Design the spindle that drives a small internal grinding wheel at 14,240 rpm; we need 30 a year. All positions run back from its front face. A screwed-in wheel arbor centres on a 17.99 mm pilot, 17 mm long, with M16 thread behind it to 40 mm. A fixed cap with a 56.6 mm bore surrounds the nose from 27 to 43 mm and must not touch. Four bearings of 40 mm bore sit at 65 to 95 and 195 to 225 mm, with a 10 mm ring of the same bore outside each pair, a 100 mm spacer between the pairs and an M40 x 1.5 lock nut, 14 mm wide, behind. A pulley with a 28 mm bore, 69 mm long, starts at 253 mm and is held by an M8 end screw. The wheel presses sideways with 300 N, 87 mm ahead of the face; allow 400 N of belt pull at 307 mm.

At this speed, balance and true running seats count for more than strength. The spindle is turned from 42CrMo4, nitrided, ground on its seats in one holding and balanced.

The nose is 56 mm across, so it runs 0.3 mm clear of the cap. It ends at 45 mm, just past the cap's bore, and a 48 mm shoulder then takes the front ring at 55. One 40 mm seat carries rings and bearings, and the M40 thread behind it lets a single nut clamp the whole stack.

In front an 18 mm bore centres the arbor, with M16 behind it. Flats 50 mm apart hold the spindle while the arbor is screwed in.

The pulley seat is 28 mm, with two 8 mm keyways opposite each other; a single one would unbalance it. The weakest section is the 27 mm undercut at the pulley's shoulder: 400 N x 52 mm gives about 11 MPa.

CAD program (build123d, mm):

```python
"""Wheel spindle."""

from math import acos, sin, tan
from build123d import *

X = Vector(1, 0, 0)
Z = Vector(0, 0, 1)
CUT = Mode.SUBTRACT
WHEEL_SPINDLE_L = 321
SLINGER = 10
G18, G14, G38, G12, G34, UNF34 = 9.73, 13.16, 16.66, 20.96, 26.44, 19.05  # pipe threads to ISO 228, and 3/4-16
PITCH = {4: 0.7, 5: 0.8, 6: 1, 8: 1.25, 10: 1.5, 12: 1.75, 16: 2, 24: 3, G18: 0.907, G14: 1.337, G38: 1.337, G12: 1.814, G34: 1.814, UNF34: 1.588}
KEYS = {5: (5, 20, 3, 2.3), 6: (6, 25, 3.5, 2.8), 8: (7, 40, 4, 3.3), 20: (12, 40, 7.5, 4.9)}  # DIN 6885: height, length, depth in shaft, in hub


def point(axis, at, level):
    """The point at a level along an axis; at is (y, z) across X, (x, z) across Y and (x, y) across Z."""
    u, v = at[:2]
    return Vector({"X": (level, u, v), "Y": (u, level, v), "Z": (u, v, level)}[axis])


def mid(span):
    return (span[0] + span[1]) / 2


def rect(u, v, r=0):
    return [(u[0], v[0], r), (u[1], v[0], r), (u[1], v[1], r), (u[0], v[1], r)]


def along(at, way, turn=0):
    """The place of a piece whose own z points this way; its own x points up, or along X if z is upright."""
    way = Vector(way).normalized()
    side = X if abs(way.Z) > 0.999 else Z - way * way.Z
    return Location(Plane(origin=at, x_dir=side, z_dir=way)) * Rot(0, 0, turn)


def rounded_path(corners, radii, closed=True):
    """Lines and tangent arcs through the corners."""
    ends, edges = [], []
    for k, (here, r) in enumerate(zip(corners, radii)):
        if not r:
            ends.append((here, None, here))
            continue
        back, on = (corners[k - 1] - here).normalized(), (corners[(k + 1) % len(corners)] - here).normalized()
        half = acos(back.dot(on)) / 2
        ends.append((here + back * (r / tan(half)), here + (back + on).normalized() * (r / sin(half) - r), here + on * (r / tan(half))))
    for k, (first, crown, last) in enumerate(ends):
        if crown is not None:
            edges.append(Edge.make_three_point_arc(first, crown, last))
        following = ends[(k + 1) % len(ends)][0]
        if (closed or k + 1 < len(ends)) and (following - last).length > 1e-5:
            edges.append(Edge.make_line(last, following))
    return Wire(edges)


def sketch(axis, outline, level):
    """A face across an axis; each corner of the outline is (u, v) or (u, v, radius)."""
    return Face(rounded_path([point(axis, p, level) for p in outline], [p[2] if len(p) > 2 else 0 for p in outline]))


def prism(axis, outline, span, mode=Mode.ADD):
    extrude(sketch(axis, outline, min(span)), amount=abs(span[1] - span[0]), dir=point(axis, (0, 0), 1), mode=mode)


def block(x, y, z, mode=Mode.ADD):
    prism("Z", rect(x, y), z, mode)


def rounds(axis, places, d, span, mode=Mode.ADD):
    """Bosses or bores along an axis."""
    with Locations(*[along(point(axis, at, mid(span)), point(axis, (0, 0), 1)) for at in places]):
        Cylinder(d / 2, abs(span[1] - span[0]), mode=mode)


def turned(profile, place=Location(), mode=Mode.ADD):
    """A profile of (radius, z) or (radius, z, corner radius), revolved about the z of a place."""
    revolve(place * sketch("Y", profile, 0), Axis.Z.located(place), mode=mode)


def stepped(start, steps, bore=0, edge=0.5):
    """The profile of a shaft or ring: (diameter, z at which it ends) for each step, with both ends chamfered."""
    profile, z = [], start
    for d, end in steps:
        profile += [(d / 2, z), (d / 2, end)]
        z = end
    first, last = profile[0][0], profile[-1][0]
    return [(bore / 2, start), (first - edge, start), (first, start + edge), *profile[1:-1], (last, z - edge), (last - edge, z), (bore / 2, z)]


def relief(d, pitch=None):
    """The diameter of the undercut behind a thread."""
    return round(d - 1.5 * (pitch or PITCH[d]), 1)


def key_seat(d, width, z, turn=0):
    """Where the key of a shaft along z lies."""
    return Rot(0, 0, turn) * Location(Plane(origin=(d / 2 - KEYS[width][2], 0, z), x_dir=Z, z_dir=X))


def shaft_keyway(d, width, z, turn=0):
    with BuildSketch(Plane(key_seat(d, width, z, turn))) as way:
        SlotOverall(KEYS[width][1], width)
    extrude(way.sketch, amount=width, mode=CUT)


def tapped(place, d, depth):
    """A blind thread down the z of a place, with the tap drill's run-out."""
    core = (d - PITCH[d]) / 2
    floor = depth + 3 * PITCH[d]
    turned([(0, 0), (d / 2, 0), (d / 2, -depth), (core, -depth), (core, -floor), (0, -floor - 0.6 * core)], place, CUT)


with BuildPart() as spindle:  # nose, seat of four 7008, M40 x 1.5, pulley seat
    turned(stepped(0, [(56, 45), (48, 65 - SLINGER), (39, 68 - SLINGER), (40, 231), (relief(40, 1.5), 234), (40, 253), (27, 256), (28, WHEEL_SPINDLE_L)], edge=1))
    for x in ((-28, -25), (25, 28)):  # spanner flats
        block(x, (-28, 28), (0, 14), CUT)
    tapped(along((0, 0, 0), -Z), 16, 44)
    rounds("Z", [(0, 0)], 18, (0, 18), CUT)  # for the arbor's pilot
    for turn in (0, 180):  # two opposite keys keep it in balance
        shaft_keyway(28, 8, 290, turn)
    tapped(Pos(0, 0, WHEEL_SPINDLE_L), 8, 17)

result = spindle.part
```
